Each ankle of a walking robot is moved by two drives in the shank, through push rods. This part is the lever on the drive's output.

Datum: the drive's axis and the face of its flange.

- **Flange:** a spigot 14 mm in diameter and 2 high. Six M3 threads on a 25 mm circle, at 30°, 90° and so on. A 3 mm dowel stands on the same circle at 0°.
- **Rod:** its ball link has an M8 stud, parallel to the drive's axis, 25 mm out at 0°. The ball's centre stands 7.5 mm above the face that the stud is screwed into. The rod swings across the lever, close above it.
- **Torque:** 25 N·m peak, both ways, at every step.

8,000 a year.

25 N·m at 25 mm is 1,000 N at the ball, reversing with each step. The ball stands off the lever, so this force twists it as well as bending it.

I take a flat profile in S355, 6 mm thick, milled and blackened. Steel lets an M8 thread hold in 6 mm. The force acts 10.5 mm from the plate's middle plane. Just inside the stud's hole the lever is 20 mm wide, and 10.5 N·m of twist gives about 55 MPa in shear there, which S355 bears with a wide margin.

The hub is 36 mm across, so 2 mm of metal stays outside the screw heads. The eye round the stud is 15 mm across, and straight flanks join the two. The six screws are countersunk, so nothing stands up under the swinging rod. A reamed 14 mm bore centres the lever on the spigot. The dowel hole sets its angle and backs up the screws' friction.

The model, in CadQuery:

```python
"""Crank."""

import math
import cadquery as cq

CLEAR = 3.4  # ISO 4762 socket cap screws
SINK = 6.72
SPIGOT = 14
OUTPUT = (6, 25)  # flange screws: count, pitch circle
DOWEL = 3

CRANK = 25
CRANK_THICK = 6
STUD = 8
CRANK_HUB, CRANK_EYE = 36, 15


def crank_flank(throw):
    """Where the straight flank touches the hub and the eye."""
    lean = math.asin((CRANK_HUB - CRANK_EYE) / 2 / throw)
    x, y = math.sin(lean), math.cos(lean)
    return (x * CRANK_HUB / 2, y * CRANK_HUB / 2), (throw + x * CRANK_EYE / 2, y * CRANK_EYE / 2)


def crank_blank(throw):
    a, b = crank_flank(throw)
    return (
        cq.Workplane("XY")
        .moveTo(a[0], -a[1])
        .lineTo(b[0], -b[1])
        .threePointArc((throw + CRANK_EYE / 2, 0), b)
        .lineTo(*a)
        .threePointArc((-CRANK_HUB / 2, 0), (a[0], -a[1]))
        .close()
        .extrude(CRANK_THICK)
    )


count, pitch_circle = OUTPUT

result = (
    crank_blank(CRANK)
    .faces(">Z").workplane(origin=(0, 0, 0))
    .polarArray(pitch_circle / 2, 180 / count, 360, count)
    .cskHole(CLEAR, SINK, 90)
    .faces(">Z").workplane(origin=(0, 0, 0))
    .pushPoints([(pitch_circle / 2, 0)])
    .hole(DOWEL + 0.1)
    .faces(">Z").workplane(origin=(0, 0, 0))
    .pushPoints([(0, 0)])
    .hole(SPIGOT)
    .faces(">Z").workplane(origin=(0, 0, 0))
    .pushPoints([(CRANK, 0)])
    .hole(STUD)
)
```
